- Body of a blind-mate plug at the back of a fan module.
- Datum: centre of the pin row, 2.5 above the board; depth from the plug's mouth.
- Socket nose: 17 x 2.2, its two upper corners cut.
- Guide pin: 3 mm, 14.2 to the right at pin height, 5 ahead of the nose. It can arrive 2.5 off centre.
- Pins: eight, round, 0.8 mm, at 2 mm pitch. They must hold at set depths before soldering, and the longest ends 1.2 inside the mouth.
- Board: 1 thick, ending 2.5 inside the mouth, with two 1.7 holes 5 inside the mouth, 7.5 either side. 1.1 mm is free below it.
- A side wall 10.5 left of centre must leave it 0.5 of float. The right side is clear above the board, and over the last 4.5 before the mouth below it too.
- Mating force up to 40 N. Fire class V-0. 60,000 a year.

Catching the guide pin comes first. A funnel with an 8.4 mm mouth takes a 3 mm pin from (8.4 − 3) / 2 = 2.7 off centre, and its 3.2 throat leaves 0.1 of play. It stands on a web beside the shroud.

The shroud is 19.8 wide, which leaves 0.6 to the wall on its left. Its 17.4 × 2.6 mouth has a 0.8 lead-in, and two cut corners match the nose.

I mould it in PA6 V0, which is tough enough for press fits. The pins go into square seats of 0.7 through a 2.5 mm back wall. A round 0.8 pin bites on four flats, and the open corners give the plastic somewhere to go.

Two 1.6 mm pegs pass through the board and are heat-staked to 3 mm heads, 0.7 high, inside the room below. They carry 40 N at 10 MPa in shear. A slide in the mould forms the pegs.

The part in FreeCAD (millimetres):

```python
"""Plug. Shroud and guide funnel of the blind-mate plug; z runs from its back toward the switch, with the mouth at z = 8.
Seen from the back, x runs right and y runs down to the board."""

from math import radians, sqrt, tan
import FreeCAD as App
import Part
from FreeCAD import Vector

DRAFT = 0.6
GUIDE_PIN, GUIDE_PLAY, GUIDE_X = 3, 0.2, 14.2
FUNNEL_D, FUNNEL_L, FUNNEL_RIM, FUNNEL_WALL, FUNNEL_WEB = 8.4, 4, 0.6, 1, 1.6
HOLDER_Y1 = 92.5
BOARD_T = 1
BOARD_W = 19.8
PLUG_H, PLUG_Y0, PLUG_BACK, PLUG_WALL = 5, 84.5, 2.5, 1.2
PLUG_KEY, PLUG_LEAD_IN = 0.8, 0.8
PLUG_PEG_X = 7.5
PLUG_PEG_Y = 87.5
PLUG_PEG_D = 1.6
STAKE_D = 3
STAKE_H = 0.7
PIN_PITCH = 2
PIN_Y = 82.4
PIN_SEAT = 0.7
PIN_LEAD = [1, -0.5, 0.5, 0, 0, 0, 0, 1]  # earth, sense, pre-charge, 12 V, speed, two tachos, earth
PINS = [((i - 3.5) * PIN_PITCH, PIN_Y + lead) for i, lead in enumerate(PIN_LEAD)]


def slope(height):
    return height * tan(radians(DRAFT))


def turned(*points):
    """A solid of revolution about z through (radius, height) points."""
    profile = [Vector(r, 0, z) for r, z in points]
    face = Part.Face(Part.makePolygon(profile + profile[:1]))
    return face.revolve(Vector(0, 0, 0), Vector(0, 0, 1), 360)


def section(z, less):
    """Outline of the shroud at z, drafted on all sides but the one on the board."""
    r = 0.5
    x, y0, y1 = BOARD_W / 2 - less - r, less - PLUG_H / 2 + r, PLUG_H / 2 - r
    arcs = [
        Part.makeCircle(r, Vector(cx, cy, z), Vector(0, 0, 1), start, start + 90)
        for cx, cy, start in ((x, y1, 0), (-x, y1, 90), (-x, y0, 180), (x, y0, 270))
    ]
    edges = []
    for arc, following in zip(arcs, arcs[1:] + arcs[:1]):
        start = arc.valueAt(arc.LastParameter)
        end = following.valueAt(following.FirstParameter)
        edges += [arc, Part.makeLine(start, end)]
    return Part.Wire(edges)


def frustum(lower, upper):
    """A flat-sided solid between two outlines with parallel edges."""
    outlines = [lower, upper]
    for i in range(len(lower)):
        outlines.append([lower[i - 1], lower[i], upper[i], upper[i - 1]])
    faces = [Part.Face(Part.makePolygon(points + points[:1])) for points in outlines]
    return Part.Solid(Part.Shell(faces))


staked = True

length, peg, throat = HOLDER_Y1 - PLUG_Y0, PLUG_PEG_Y - PLUG_Y0, (GUIDE_PIN + GUIDE_PLAY) / 2
neck, tube, rim = length - FUNNEL_L, throat + FUNNEL_WALL, FUNNEL_D / 2 + FUNNEL_RIM

part = Part.makeLoft([section(0, slope(length)), section(length, 0)], True)

# mouth with a lead-in; two cut corners key it against the wrong socket
x, y = BOARD_W / 2 - PLUG_WALL, PLUG_H / 2 - PLUG_WALL


def mouth_outline(z):
    less = slope(length - z)
    mx, my = x - less, y - less
    key = PLUG_KEY - (2 - sqrt(2)) * less
    return [
        Vector(-mx + key, -my, z),
        Vector(mx - key, -my, z),
        Vector(mx, -my + key, z),
        Vector(mx, my, z),
        Vector(-mx, my, z),
        Vector(-mx, -my + key, z),
    ]


part = part.cut(frustum(mouth_outline(PLUG_BACK), mouth_outline(length)))
lead_in = [
    e for e in part.Edges
    if e.BoundBox.ZMin > length - 0.1 and e.BoundBox.YMin > -y - 0.1 and e.BoundBox.YMax < y + 0.1
]
part = part.makeChamfer(PLUG_LEAD_IN, lead_in)

# the funnel stands on a web beside the shroud
web = GUIDE_X - BOARD_W / 2


def web_outline(z):
    less = slope(length - z)
    x0, x1 = BOARD_W / 2 - 0.3 + less, BOARD_W / 2 - 0.3 + web - less
    wy = FUNNEL_WEB / 2 - less
    return [Vector(x0, -wy, z), Vector(x1, -wy, z), Vector(x1, wy, z), Vector(x0, wy, z)]


part = part.fuse(frustum(web_outline(0), web_outline(length)))
part = part.fuse(
    turned(
        (0, 0), (tube - slope(neck), 0), (tube, neck - 0.3), (rim, length - 1), (rim, length), (0, length)
    ).translated(Vector(GUIDE_X, 0, 0))
)
part = part.cut(
    turned(
        (0, 0), (throat, 0), (throat, neck), (FUNNEL_D / 2, length), (0, length)
    ).translated(Vector(GUIDE_X, 0, 0))
)

# the round pins are pressed into square seats in the back wall, and two pegs are heat-staked under the board
for pin_x, _ in PINS:
    corner = Vector(pin_x - PIN_SEAT / 2, -PIN_SEAT / 2, 0)
    part = part.cut(Part.makeBox(PIN_SEAT, PIN_SEAT, PLUG_BACK, corner))
d = STAKE_D if staked else PLUG_PEG_D
under = PLUG_H / 2 + BOARD_T
for peg_x in (-PLUG_PEG_X, PLUG_PEG_X):
    part = part.fuse(
        Part.makeCylinder(PLUG_PEG_D / 2, BOARD_T + 0.1, Vector(peg_x, under, peg), Vector(0, -1, 0))
    )
    part = part.fuse(
        Part.makeCylinder(d / 2, STAKE_H * (STAKE_D / d) ** 2, Vector(peg_x, under, peg), Vector(0, 1, 0))
    )

result = part.removeSplitter()
Part.show(result)
```
